Closes the open side of a one-pole fuse holder, 500 V DC. Datum: x up from the rail's middle, y out from its face, z sideways from the pole's middle.
- Shell: seam at z 7.15; ends x ±39 up to y 40; nose x ±22.5 up to y 57. The next pole starts at z 9.
- Rivets, 2.5 mm, at (±35.8, 8.3) and (±22.7, 36.6), the latter close to live clips.
- Swinging carrier: 3 mm trunnion at (-10, 54), reaching z 8.65. Its catch needs a 3 mm stud at (-1.8, 31.4). Its finger guard, 6 mm wide at the tip, swings past that stud and, at 90° open, needs a stop at y 54.5, near x 11.
- Terminal cages, 12.8 wide, at x ±31. Screw heads, 9.5 mm, seat at y 33 and take the driver's push.
- Wire mouths at both ends, 10 wide, y 13.1 to 21.9.
- Clip springs at x ±16.5 flex out to z 7.8.
- Rail: EN 60715, 35 wide, lips 1 mm thick. A fixed hook takes the upper lip.
- Rail latch slides at y -3.7, below x -17.65.
- No straight path through the nose's seam.
- 160,000 a year.

The lid is a 1.8 mm plate with everything standing on its inner face, so it moulds in PA6 V0 between two plain halves, with no slides.

The rivets come out at the holder's sides, and two of them pass close to live clips. I sleeve each in a spigot, 4.4 mm across and 10 mm long, that enters the shell. Skirts 0.8 mm thick stand behind the nose's seam, 3.2 mm deep at the top and 5.8 mm at the bottom, so a path from outside has to turn at either end. Skirts at the ends alone would leave the seam across the nose's front bare from x -20.5 to the carrier's opening at x -13.35, with a straight path through it to the lower clip's spring. So the lower skirt goes on round the corner to x -13.35, 0.8 mm thick, 2 mm deep and 0.1 mm behind the shell's front wall. It stays 0.35 mm clear of the carrier as that swings.

At each terminal, 0.55 mm ribs stop 0.2 mm short of the cage and keep it from turning. A ledge 0.2 mm under the screw head takes the push of the driver. Tongues 2.15 mm high close the wire notches to 10 mm.

The trunnion runs in a 3.3 mm hole. Grooves 0.85 mm deep reach z 8.0 and clear the flexing springs. Half of the wall behind the rail latch belongs to the lid, so both sides of the holder carry the latch's load.

The model, in CadQuery:

```python
"""Fuse lid."""

from math import cos, radians, sin, tan
import cadquery as cq

DRAFT = 0.5
HALF = 8.95
SIDE = 1.8
WALL = 1.5  # the shell's front wall
NOSE = 22.5
ROOM = HALF - SIDE
FOOT, RECESS, HOOK, LIP_SLOT = 5.4, 17.65, 15.5, 1.2  # foot for EN 60715
LATCH_T = 2.5
LATCH_BACK = -LIP_SLOT - LATCH_T - 0.25
RIVET_D = 2.5
RIVET_SINK = 0.6
RIVET_EDGE = 3.2
RIVET_Y = 8.3
TAIL_Y = 21
CLIP_T = 0.91
CAGE_T = 1.9
CAGE_L = 10
CAGE_W = 9
SCREW_D, SCREW_L = 5, 12
POCKET = (11.6, 37)
MOUTH = (13.1, 21.9)
MOUTH_W = 10
HOLDER_END = 39
HOLDER_SHOULDER = 40
HOLDER_FRONT = 57
HOLDER_SCREW = 31
HOLDER_RIVET, NAIL_NOTCH = (22.7, 36.6), HOLDER_FRONT - 1.8
SPIGOT_D, SPIGOT_L = 4.4, 10  # the lid's sleeves round the rivets
CHAMBER, SKIRT_T, SKIRTS = NOSE - 1.1, 0.8, {1: 3.2, -1: 5.8}  # the lid's skirts behind the seam, at the nose's upper and lower end
LINK_Y = 46.5
PIVOT = (-10, 54)
TRUNNION_D = 3
STUD_R, STUD_D, STUD_ANGLE = 24.1, 3, -70  # the stud that the carrier's catch clicks behind, placed about the pivot
GUARD_FACE = PIVOT[0] + 0.5
GUARD_TIP_W = 6
SILL = PIVOT[0] - (HOLDER_FRONT - PIVOT[1]) - 0.35  # lower edge of the carrier's opening
CLIP_X = 16.5
CLIP_GAP = 9.4
BACKING_D = 1.8
BACKING_Z = CLIP_GAP / 2 + CLIP_T + BACKING_D / 2
BACKING_LEG = [(BACKING_Z + 0.05, TAIL_Y - CLIP_T - BACKING_D / 2), (BACKING_Z - 0.1, LINK_Y - 2.5)]


def level(z):
    return cq.Workplane("XY", origin=(0, 0, z))


def mirrored(*points):
    return [(s * x, y) for x, y in points for s in (1, -1)]


def rect(x0, x1, y0, y1):
    return level(ROOM).center((x0 + x1) / 2, (y0 + y1) / 2).rect(x1 - x0, y1 - y0)


def both_ends(x0, x1, y0, y1):
    centres = mirrored(((x0 + x1) / 2, (y0 + y1) / 2))
    return level(ROOM).pushPoints(centres).rect(x1 - x0, y1 - y0)


def pins(z, points, d, height):
    """Round bosses or holes that narrow away from the plane."""
    length = abs(height)
    pin = cq.Solid.makeCone(
        d / 2, d / 2 - length * tan(radians(DRAFT)), length,
        cq.Vector(0, 0, 0), cq.Vector(0, 0, 1 if height > 0 else -1))
    return level(z).pushPoints(points).eachpoint(lambda loc: pin.moved(loc), True)


def foot(end):
    """The back of a module, with the rail's recess and the fixed hook."""
    return [(-end, -FOOT), (-RECESS, -FOOT), (-RECESS, 0), (RECESS, 0), (RECESS, -LIP_SLOT), (HOOK, -LIP_SLOT),
            (HOOK, 3 - FOOT), (HOOK + 3, -FOOT), (end, -FOOT)]


HOLDER_OUTLINE = foot(HOLDER_END) + [
    (HOLDER_END, HOLDER_SHOULDER - 1), (HOLDER_END - 1, HOLDER_SHOULDER), (NOSE, HOLDER_SHOULDER), (NOSE, HOLDER_FRONT), (3 - NOSE, HOLDER_FRONT),
    (-NOSE, HOLDER_FRONT - 1.5), (-NOSE, HOLDER_SHOULDER), (1 - HOLDER_END, HOLDER_SHOULDER), (-HOLDER_END, HOLDER_SHOULDER - 1)]
HOLDER_RIVETS = mirrored((HOLDER_END - RIVET_EDGE, RIVET_Y), HOLDER_RIVET)


def about_pivot(radius, angle):
    return PIVOT[0] + radius * cos(radians(angle)), PIVOT[1] + radius * sin(radians(angle))


lid = level(ROOM).polyline(HOLDER_OUTLINE).close().extrude(SIDE)
lid = lid.faces(">Z").edges().chamfer(0.3)

# ribs that keep each cage from turning, and a ledge under the screw's head that takes the driver's push
head = TAIL_Y + SCREW_L
for x in (HOLDER_SCREW - 3.4, HOLDER_SCREW + 3.4):
    ribs = both_ends(x - 0.6, x + 0.6, POCKET[0] + 1.5, head - 1)
    lid = lid.union(ribs.extrude(-(ROOM - CAGE_W / 2 - CAGE_T - 0.2)))
ledges = both_ends(HOLDER_SCREW - 4.1, HOLDER_SCREW + 4.1, head - 2, head - 0.2)
lid = lid.union(ledges.extrude(-(ROOM - SCREW_D / 2 - 0.5), taper=DRAFT))

# the trunnion's hole, the catch's stud, grooves for the backing springs, and the guard's stop
lid = lid.cut(level(ROOM - 1).center(*PIVOT).circle((TRUNNION_D + 0.3) / 2).extrude(SIDE + 2))
lid = lid.union(pins(ROOM, [about_pivot(STUD_R, STUD_ANGLE)], STUD_D, -(ROOM - GUARD_TIP_W / 2 - 0.3)))
lid = lid.cut(both_ends(CLIP_X - 1.1, CLIP_X + 1.1, BACKING_LEG[0][1], LINK_Y - 1.5).extrude(0.85))
lid = lid.union(rect(10.5, 15, PIVOT[1] + GUARD_FACE - PIVOT[0], HOLDER_FRONT - 0.2).extrude(-1.4))

# the wall behind the latch
lid = lid.union(rect(-HOLDER_END, -RECESS, -FOOT, LATCH_BACK).extrude(0.2 - ROOM, taper=DRAFT))

# the tongues that close the notches in the shell's ends to a mouth
tongues = both_ends(HOLDER_SCREW + CAGE_L / 2 + 0.4, HOLDER_END - 0.1, MOUTH[0] + 0.1, MOUTH[1] - 0.1)
lid = lid.union(tongues.extrude(MOUTH_W / 2 - ROOM, taper=DRAFT))

lid = lid.union(pins(ROOM, HOLDER_RIVETS, SPIGOT_D, -SPIGOT_L))

x, y0, y1 = CHAMBER - 0.1, HOLDER_RIVET[1] + 0.6, NAIL_NOTCH - 0.7
for s, depth in SKIRTS.items():
    skirt = (
        level(ROOM)
        .polyline([(x, y0), (x, y1), (x - SKIRT_T / 2, y1), (x - SKIRT_T, y1 - 1.5), (x - SKIRT_T, y0)])
        .close()
        .extrude(-depth, taper=DRAFT)
    )
    lid = lid.union(skirt if s > 0 else skirt.mirror("YZ"))

# the lower skirt goes on round the corner, behind the shell's front wall, to the carrier's opening
y = HOLDER_FRONT - WALL - 0.1
corner = [(SILL, y), (3.5 - NOSE, y), (0.1 - x, y1 - 0.1), (0.4 - x, y1 - SKIRT_T), (3.7 - NOSE, y - SKIRT_T), (SILL, y - SKIRT_T)]
lid = lid.union(level(ROOM).polyline(corner).close().extrude(-2))

# rivet holes, sunk for the rivet's rim at the outer face
tip = ROOM - SPIGOT_L
lid = lid.cut(pins(tip, HOLDER_RIVETS, RIVET_D + 0.1 + (HALF - tip) * tan(radians(2 * DRAFT)), HALF - tip))
lid = lid.cut(level(HALF).pushPoints(HOLDER_RIVETS).circle(4.2 / 2).extrude(-RIVET_SINK))

result = lid
```
